A short antenna mast on a drone's roof has to fold sideways so that the hatch can open, then come back to exactly upright, because a compass sits on top. Design its foot.

Zero is the top of a 2 mm round plate, 28.4 mm across, below the pivot. The plate has screw holes for 2.2 × 6.5 mm tapping screws from below, 4 mm to each side along the pivot's axis. Four screw heads, 4.2 mm across, stand on it at ±8 by ±8 mm. The pivot's axis lies 9.8 mm up.

The mast's knuckle is 7 mm wide, with a radius of 4.8 mm and flat flanks 4.8 mm from the axis. It folds 90° to one side. The pivot is an M3 × 20 bolt whose washers, disc springs and lock nut take up 6 mm. The springs squeeze with up to 180 N.

Mast and receiver weigh 45 g, centred about 70 mm above the pivot, and a skid throws them sideways at 18 m/s². Rain and sun. 100 a year.

The skid load is small: 0.045 × 18 = 0.8 N at 70 mm, or 0.06 N m. What matters is a repeatable upright position and cheeks that the springs can squeeze. Sintered nylon bends enough for that and needs no tooling at 100 a year.

The foot is a clevis 13 mm wide, which the bolt still spans. A 7 mm slot leaves cheeks of 3 mm, and the springs close these on the knuckle so that friction holds any position. The slot's back wall stands 4.8 mm behind the axis, where the knuckle's flank meets it when the mast is upright. The slot's floor lies 4.8 mm below the axis and stops the mast when it is folded flat.

The base reaches 9 mm back but only 6.5 mm forward, which leaves nearly 4 mm of material behind the upright stop. Scallops of 2.5 mm radius clear the plate's four screw heads. Two 1.7 mm pilot holes from below take the fixing screws.

The part in CadQuery (millimetres):

```python
"""Mast foot. A clevis, drawn about the mast's pivot; its back stops the mast upright, and its floor folded."""

import cadquery as cq

PILOT = 1.7  # for tapping screws 2.2
TOP_Z = 29
SEAT_DEPTH = 0.8
SEAT_HOLES = [(8 * a, 8 * b) for a in (-1, 1) for b in (-1, 1)]
MAST_PLATE_T = 2
MAST_PIVOT_Z = 40
MAST_FOOT = 13
MAST_KNUCKLE_W = 7
MAST_KNUCKLE_R = 4.8
MAST_FOOT_SCREW = 4
MAST_PLATE_Z = TOP_Z - SEAT_DEPTH

low, r = MAST_PLATE_Z + MAST_PLATE_T - MAST_PIVOT_Z, MAST_KNUCKLE_R

foot = (
    cq.Workplane("XZ")
    .polyline([(-MAST_FOOT / 2 - 2.5, low), (MAST_FOOT / 2, low), (5, 5), (-8.5, 5)])
    .close()
    .extrude(MAST_FOOT / 2, both=True)
)
foot = foot.edges("|Y").edges(">Z").edges(">X").fillet(4)
foot = foot.edges("|Y").edges(">Z").edges("<X").fillet(1.5)

# room for the plate's screws
foot = foot.cut(cq.Workplane("XY").pushPoints(SEAT_HOLES).circle(2.5).extrude(15, both=True))

knuckle = (
    cq.Sketch()
    .circle(r + 0.2)
    .push([(10, 0)])
    .rect(20, 2 * r)
    .push([(10, 10)])
    .rect(20, 20)
    .push([(0, 10)])
    .rect(2 * r, 20)
    .reset()
    .clean()
)
foot = foot.cut(cq.Workplane("XZ").placeSketch(knuckle).extrude(MAST_KNUCKLE_W / 2, both=True))
foot = foot.cut(cq.Workplane("XZ").circle(1.6).extrude(10, both=True))
foot = foot.cut(
    cq.Workplane("XY", origin=(0, 0, low))
    .pushPoints([(0, -MAST_FOOT_SCREW), (0, MAST_FOOT_SCREW)])
    .circle(PILOT / 2)
    .extrude(5.1)
)

result = foot
```
